This shaft turns a gear's rotation into the stroke of a small linear servo. Positions are in millimetres from the ball bearing's inboard face, positive towards the gear.

- Bearing, −1 to 0: bore 1.0, inner ring 1.6 outside. It takes thrust both ways and has to slip on.
- Retaining collar, −2.8 to −1: its bore is 0.95 from −2.8 to −2.0, then 1.0. It is pressed on.
- Nut, M1.6 x 0.35, 4.5 long: it covers 1.6 to 15.2 over its travel.
- Bush, 16.25 to 17.75: bore 1.35.
- Plastic gear, 18.2 to 19.5: bore 1.15, pressed on; 0.57 mN·m at stall on 3.7 V.

The shaft enters from the gear end through a 1.95 hole, then turns through the nut. Axial load is 0.98 N, speed up to 19,500 rpm, in damp air. Yearly need: 100,000.

Every neighbour goes on from an end, so the diameters step down both ways from the thread. Stainless wire resists damp. It is drawn to the pitch diameter, its ends are reduced in a die, and thread and knurl are rolled. That is quick at 100,000 a year. Only the tip and the bush's journal are ground.

The tip is 0.99 mm: it slips through the bearing's 1.0 mm bore, yet is 0.04 mm tight in the collar. A 1.3 mm shoulder meets the inner ring. The thread is 15.7 mm long and outlasts the nut's travel by 0.5 mm at the gear end.

The bush's journal is 1.32 mm, for 0.03 mm of play. The gear's seat is 1.25 mm over the knurl's crests, 0.1 mm larger than the gear's bore, so the crests bite into the plastic. The whole shaft is 23.0 mm long, with a rounded tip and a chamfered gear end to start the presses.

The model, in FreeCAD:

```python
"""Lead screw. From the tip: ground seat for collar and bearing, thread with a chamfered start, ground journal for the bush, knurl for the gear.

Z runs from the tip toward the gear; the bearing's inboard face, the brief's zero, is at z = JOURNAL_L = 3.5.
BEARING_X and TIP_X are places along the servo, from the middle of its board."""

import FreeCAD as App
import Part
from FreeCAD import Vector

GEAR_W = 1.0
HUB_L = 0.3
LEAD_IN = 0.1
COLLAR_BITE = 0.04
BEARING_X = -9.4
TIP_X, SCREW_L, TIP_R = -11.9, 23.0, 0.3
THREAD_D, PITCH, THREAD_L, RUN_OUT, SHOULDER_D = 1.6, 0.35, 15.7, 0.4, 1.3  # M1.6
SEAT_D, SEAT_L, NECK_L = 1.25, HUB_L + GEAR_W, 0.25  # the gear's knurl is drawn as a plain cylinder over its crests
BEARING_W = 1.0
JOURNAL_L = BEARING_X + BEARING_W - TIP_X
COLLAR_BORE = 0.95
TIP_D = COLLAR_BORE + COLLAR_BITE  # ground plain: it slips through the bearing, and the collar is pressed on it
BUSH_BORE = 1.35
BUSH_PLAY = 0.03
JOURNAL_D, JOURNAL_Z = BUSH_BORE - BUSH_PLAY, JOURNAL_L + THREAD_L + RUN_OUT

seat_z = SCREW_L - SEAT_L
steps = [(TIP_D, 0), (TIP_D, JOURNAL_L), (SHOULDER_D, JOURNAL_L), (THREAD_D, JOURNAL_L + PITCH),
         (THREAD_D, JOURNAL_L + THREAD_L), (JOURNAL_D, JOURNAL_Z), (JOURNAL_D, seat_z - NECK_L), (SEAT_D, seat_z), (SEAT_D, SCREW_L)]
points = [Vector(0, 0, 0)] + [Vector(diameter / 2, 0, z) for diameter, z in steps] + [Vector(0, 0, SCREW_L), Vector(0, 0, 0)]
profile = Part.Face(Part.makePolygon(points))
screw = profile.revolve(Vector(0, 0, 0), Vector(0, 0, 1), 360)
screw = screw.makeFillet(TIP_R, [e for e in screw.Edges if abs(e.CenterOfMass.z) < 1e-6])
screw = screw.makeChamfer(2 * LEAD_IN, [e for e in screw.Edges if abs(e.CenterOfMass.z - SCREW_L) < 1e-6])

result = screw
Part.show(result)
```
